Tightened with 0.6 N m, this nut closes a cable gland round a 7.5 mm lead on a motor whose housing reaches about 93 °C. It screws onto a plastic spigot with an M12 x 1 thread, which runs 4 mm down from the spigot's end; the block below begins 5.6 mm under that end and must not stop the nut. On the spigot lies a rubber seal, 2.3 mm thick once pressed, and on the seal a slit collet 10.7 mm across, with a 0.7 mm rim and then a cone that loses 0.5 mm of radius for each mm of height, up to 2.4 mm. The nut must squeeze the collet onto the lead and push it down with about 250 N. It may rise 12 mm above the spigot's end. Yearly need: 20,000.

Tightening has to do two jobs, grip and seal, so the nut carries an inner cone with the collet's slope. It meets the collet 0.1 mm tighter on the radius than the collet's free size, closes it and presses it onto the seal.

The nut is moulded in PA6-GF30 V0 and then tapped M12 x 1, 5 mm deep, so the mould needs no unscrewing core. Fitted, its foot stands 1.8 mm above the block, so all the force goes into collet and seal. About 3 mm of thread engages.

The hexagon is 15 mm across flats and 5.4 mm high, which leaves about 1.4 mm of wall outside the thread. Above it a round dome of 13.6 mm covers the cone. The mouth is 8.2 mm and clears the lead. At 9.8 mm high, the nut ends 6 mm above the spigot.

The hexagon's size is that of a common spanner, and the mould's draft leaves only 0.2 mm of play at the top. A hexagon of 14.5 mm would do for the thread but fit no common spanner: 14 mm doesn't go on, and 15 mm has 0.5 mm of play at the foot and 0.7 mm at the top.

CAD program (CadQuery, mm):

```python
"""Gland nut, with its foot at z = 0 and its mouth up. Fitted, the spigot's end lies at z = 3.8.

GLAND_TOP, NUT_SEAT and COLLET_Z are heights above a level 11 mm under the spigot's end.
"""

import math

import cadquery as cq

DRAFT = 1
GLAND_D = 12
GLAND_PITCH = 1
GLAND_BORE = 8
GLAND_TOP = 11
NUT_SEAT, NUT_AF, NUT_HEX_H, NUT_DOME_D, NUT_H = 7.2, 15, 5.4, 13.6, 9.8  # for a 15 mm spanner
NUT_THREAD, CONE_SLOPE = 5, 0.5  # at 0.6 N m the nut's cone closes the collet on the lead, and presses it onto the seal
SEAL, SEAL_PRESS = (10.9, 7.3, 3), 0.35  # outside, hole, free height; squeeze at each end; it overfills its room by a seventh
COLLET_Z = GLAND_TOP + SEAL[2] - 2 * SEAL_PRESS
COLLET_D = 10.7
COLLET_RIM = 0.7
COLLET_PRESS = 0.1  # drawn so far into the cone that closes it


def half_section(corners):
    """Half a section through the z axis, from corners (r, z), to be revolved."""
    return cq.Workplane("XZ").polyline(corners).close()


def nut_moulding():
    dome, core, mouth = NUT_DOME_D / 2, (GLAND_D - GLAND_PITCH) / 2, GLAND_BORE / 2 + 0.1
    on_cone = lambda r: (r, COLLET_Z + COLLET_RIM - NUT_SEAT + (COLLET_D / 2 - COLLET_PRESS - r) / CONE_SLOPE)
    hexagon = cq.Workplane("XY").polygon(6, NUT_AF / math.cos(math.radians(30))).extrude(NUT_HEX_H, taper=DRAFT)
    top = (
        half_section([(0, NUT_HEX_H), (dome + 0.1, NUT_HEX_H), (dome - 0.1, NUT_H), (0, NUT_H)])
        .revolve(360, (0, 0, 0), (0, 1, 0))
        .faces(">Z")
        .edges()
        .fillet(1.8)
    )
    bore = half_section(
        [(0, 0), (GLAND_D / 2 + 0.2, 0), (core + 0.05, 0.65), on_cone(core - 0.05), on_cone(mouth), (mouth, NUT_H), (0, NUT_H)]
    ).revolve(360, (0, 0, 0), (0, 1, 0))
    return hexagon.union(top).cut(bore)


thread = cq.Workplane("XY").circle(GLAND_D / 2).extrude(NUT_THREAD)

result = nut_moulding().cut(thread)
```
